This is the adapter on top of a prosthetic ankle, gripped by the four set screws of the receiver on the wearer's tube. The receiver needs a square 16.5 mm across at the top and 11.5 mm high, with flanks undercut by 14°, on a dome 38 mm in diameter. Below, it stands on a flat aluminium frame with a 12 mm centring hole 1.4 mm deep. Four M5 screws come up from the frame at x = ±8.5, y = ±8 mm from the centre and reach 5 mm above its face. The adapter may stand up to 25 mm above the frame. It carries 1,000 N and 120 Nm at each step, and up to 325 Nm in a stumble, next to skin and sweat. We make 20 a year.

The neck under the square is the weak place, because the undercut flanks narrow toward the dome. Run straight down, they would leave 10.8 mm square, and 120 Nm would make 575 MPa. A 4 mm radius at their foot leaves 13 mm square, which brings the nominal stress to about 340 MPa and softens the notch. In a stumble it rises to about 920 MPa nominal, so the steel must be hardened. 420 stainless hardens, resists the set screws' points and stands sweat.

Dome, waist and centring spigot are turned in one piece, then the four flanks are milled. The turned waist, 16.8 mm in diameter, takes the sharp corners off the neck.

The spigot is 11.9 mm in diameter and 1.2 mm long, so it centres the part without touching the hole's floor. The threads are blind and 6.2 mm deep, which leaves the dome unbroken. The whole stands 22 mm above the frame.

The model, in build123d:

```python
"""Pyramid."""

import math
from collections import namedtuple
from build123d import *

Turned = namedtuple("Turned", "outer inner grooves recesses", defaults=((), (), ()))
PITCH = {1.6: 0.35, 2: 0.4, 2.5: 0.45, 3: 0.5, 5: 0.8, 6: 0.5, 24: 0.5}  # M6 and M24 are fine threads
BUILD_HEIGHT = 163
ANKLE_Z = 27
SHANK_TOP = 114
DOME_D, DOME_RIM, DOME_H, DOME_LAND = 38, 3, 10.5, 20.8
DOME_SHOULDER = ((18.2, 5.9), (16, 8), (13, 9.6))
PYRAMID_H, PYRAMID_FLATS, PYRAMID_SLOPE = BUILD_HEIGHT - ANKLE_Z - SHANK_TOP, 16.5, 14
PYRAMID_D, FLANK_R, WAIST_D, WAIST_TOP = 18.5, 4, 16.8, 17.3
PILOT_D = 12
PILOT_L = 1.2
BOLT_THREAD = 6.2
REAR_BOLTS, FRONT_BOLTS = ([(x, -8), (x, 8)] for x in (-8.5, 8.5))  # M5: the rear ones class 12.9 at 10 kN each, the front ones 10.9 at 7 kN


def outline(corners):
    """A polygon whose corners (x, y, radius) are rounded."""
    with BuildSketch() as sketch:
        with BuildLine():
            Polyline(*[c[:2] for c in corners], close=True)
        make_face()
        for x, y, r in corners:
            if r:
                fillet(sketch.vertices().sort_by_distance((x, y, 0))[0], r)
    return sketch.sketch


def half_section(shape):
    """What a turned shape is revolved from."""
    inner = list(shape.inner)
    closing = inner[::-1] if inner else [(0, shape.outer[-1][1])]
    if not inner or inner[0][0] == 0:
        closing.append((0, shape.outer[0][1]))
    with BuildSketch(Plane.XZ) as sketch:
        Polygon(*[(d / 2, z) for d, z in [*shape.outer, *closing]], align=None)
        for cuts, side in ((shape.grooves, Align.MIN), (shape.recesses, Align.MAX)):
            for d, z, width in cuts:
                with Locations((d / 2, z)):
                    Rectangle(d / 2, width, align=(side, Align.CENTER), mode=Mode.SUBTRACT)
    return sketch.sketch


def hole(mouths, way, profile):
    """Holes of a profile (diameter, depth) that enter at the mouths along way."""
    section = half_section(Turned(profile))
    for mouth in mouths:
        revolve(Plane(mouth, z_dir=way) * section, Axis(mouth, way), mode=Mode.SUBTRACT)


def drilled_depth(d, thread):
    return thread + 2 * PITCH[d]


def tapped(mouths, way, d, thread):
    """Blind tapped holes, with the tap drill's run-on and point."""
    core, depth = d - PITCH[d], drilled_depth(d, thread)
    hole(mouths, way, [(d, 0), (d, thread), (core, thread), (core, depth), (0.02, depth + 0.18 * core)])


def at_z(places, z):
    return [(x, y, z) for x, y in places]


UP = (0, 0, 1)


def flank():
    """What is cut from one side of the pyramid."""
    foot = PYRAMID_FLATS / 2 - (PYRAMID_H - DOME_H) * math.tan(math.radians(PYRAMID_SLOPE))
    return outline([(foot, DOME_H, FLANK_R), (15, DOME_H, 0), (15, PYRAMID_H, 0), (PYRAMID_FLATS / 2, PYRAMID_H, 0)])


def dome_line():
    """From the dome's rim, through the waist, to the pyramid's corners."""
    with BuildLine() as line:
        ThreePointArc((DOME_D / 2, DOME_RIM), *DOME_SHOULDER[:2])
        ThreePointArc(*DOME_SHOULDER[1:], (DOME_LAND / 2, DOME_H))
        ThreePointArc((DOME_LAND / 2, DOME_H), (WAIST_D / 2, DOME_H + FLANK_R), (PYRAMID_D / 2, WAIST_TOP))
    return line.line


def pyramid_base():
    return [(PILOT_D - 0.6, -PILOT_L), (PILOT_D - 0.1, 0.25 - PILOT_L), (PILOT_D - 0.1, 0), (DOME_D - 0.4, 0), (DOME_D, 0.2)]


r = PYRAMID_D / 2
with BuildPart() as pyramid:
    with BuildSketch(Plane.XZ):
        with BuildLine():
            add(dome_line())
            Polyline((r, WAIST_TOP), (r, PYRAMID_H - 0.5), (r - 0.5, PYRAMID_H), (0, PYRAMID_H), (0, -PILOT_L),
                     *[(d / 2, z) for d, z in pyramid_base()], (DOME_D / 2, DOME_RIM))
        make_face()
    revolve()
    for turn in range(0, 360, 90):
        extrude(Rot(0, 0, turn) * (Plane.XZ * flank()), 15, both=True, mode=Mode.SUBTRACT)
    tapped(at_z(REAR_BOLTS + FRONT_BOLTS, 0), UP, 5, BOLT_THREAD)

result = pyramid.part
```
